This board lets a follow-me robot see a 38 kHz infrared beacon over about 80° to each side, from floor to hand height. One a year, indoors.

It stands upright across the nose, lower edge on a breadboard's top face, and plugs in by an angled 8-way header: 2.54 pitch, 0.64 mm square pins, soldered 4.04 mm above that edge, centred on the car. Measured from the same edge, an ultrasonic ranger's cans hang over the board from 33.75 mm up. The car is 159 mm wide.

It carries five receivers on its front, each with a 45° half angle, a lens 3 mm from its legs, and three 0.5 mm square legs at 2.54 pitch. They are bent to look 40° off straight ahead. Two 3 mm red lamps with the same legs go on the back and show what the outer receivers see.

Eighty degrees to each side is more than one 45° receiver sees, so the five are fanned. The middle one looks up, and each neighbour is turned 30° further round. The outer pair then looks 36° aside, and 36 + 45 gives about 80°. Each row of leg holes is turned with its receiver.

It is an etched board in 1.6 mm FR4, 123 mm wide, so it stays within the car's width. The wings are 16.5 high and carry the outer four receivers, with the outermost lenses 103 apart. A tapered peak carries the middle one to 32 high, 1.75 under the ranger's cans.

Header holes are 1.0, because a 0.64 square pin measures 0.9 across its corners. Legs of 0.5 measure 0.7 and get 0.9. The lamps sit at ±44. Two 3.2 holes and four 2.2 holes in the wings stay free.

The model, in CadQuery:

```python
"""Sensor board."""

import cadquery as cq

SIDES = (1, -1)  # the car's right, left
PCB_T = 1.6
GRID = 2.54  # pitch of headers and breadboard
SENSOR_W, SENSOR_WING_H, SENSOR_H, SENSOR_R = 123, 16.5, 32, 2
SENSOR_PEAK_FOOT, SENSOR_PEAK_TOP = 38, 18
SENSOR_HOLE, SENSOR_HOLE_D = (36, 4.5), 3.2
SENSOR_END_HOLES, SENSOR_END_HOLE_D = [(58.5, 3.5), (58.5, 13)], 2.2
RECEIVERS = [(51.5, 10), (21, 10), (0, 23), (-21, 10), (-51.5, 10)]  # their lenses
RECEIVER_TURN = 30
RECEIVER_SET = 3
LAMPS = [(44, 12), (-44, 12)]
HEADER_PINS, HEADER_Y, HEADER_HOLE = 8, 4.04, 1  # angled 2.54 mm header; its bar ends at the board's edge
HEADER_X = [(k - (HEADER_PINS - 1) / 2) * GRID for k in range(HEADER_PINS)]
LEAD_HOLE = 0.9


def both(x, y):
    return [(side * x, y) for side in SIDES]


RECEIVER_TURNS = [(len(RECEIVERS) // 2 - k) * RECEIVER_TURN for k in range(len(RECEIVERS))]  # from straight up toward the board's +x
RECEIVER_FEET = [cq.Location((x, y, 0), (0, 0, -turn)) * cq.Location((0, RECEIVER_SET, 0)) for (x, y), turn in zip(RECEIVERS, RECEIVER_TURNS)]
LAMP_LEADS = [(x + side * GRID / 2, y) for x, y in LAMPS for side in SIDES]
RECEIVER_LEADS = [(foot * cq.Location((k * GRID, 0, 0))).toTuple()[0][:2] for foot in RECEIVER_FEET for k in (-1, 0, 1)]

half = [(SENSOR_W / 2, 0), (SENSOR_W / 2, SENSOR_WING_H), (SENSOR_PEAK_FOOT / 2, SENSOR_WING_H), (SENSOR_PEAK_TOP / 2, SENSOR_H)]
board = (
    cq.Workplane("XY")
    .polyline(half + [(-x, y) for x, y in reversed(half)])
    .close()
    .extrude(PCB_T)
    .edges("|Z")
    .fillet(SENSOR_R)
    .faces(">Z")
    .workplane(origin=(0, 0, 0))
    .pushPoints(both(*SENSOR_HOLE))
    .hole(SENSOR_HOLE_D)
    .pushPoints([(x, HEADER_Y) for x in HEADER_X])
    .hole(HEADER_HOLE)
    .pushPoints([at for hole in SENSOR_END_HOLES for at in both(*hole)])
    .hole(SENSOR_END_HOLE_D)
    .pushPoints(LAMP_LEADS + RECEIVER_LEADS)
    .hole(LEAD_HOLE)
)

result = board
```
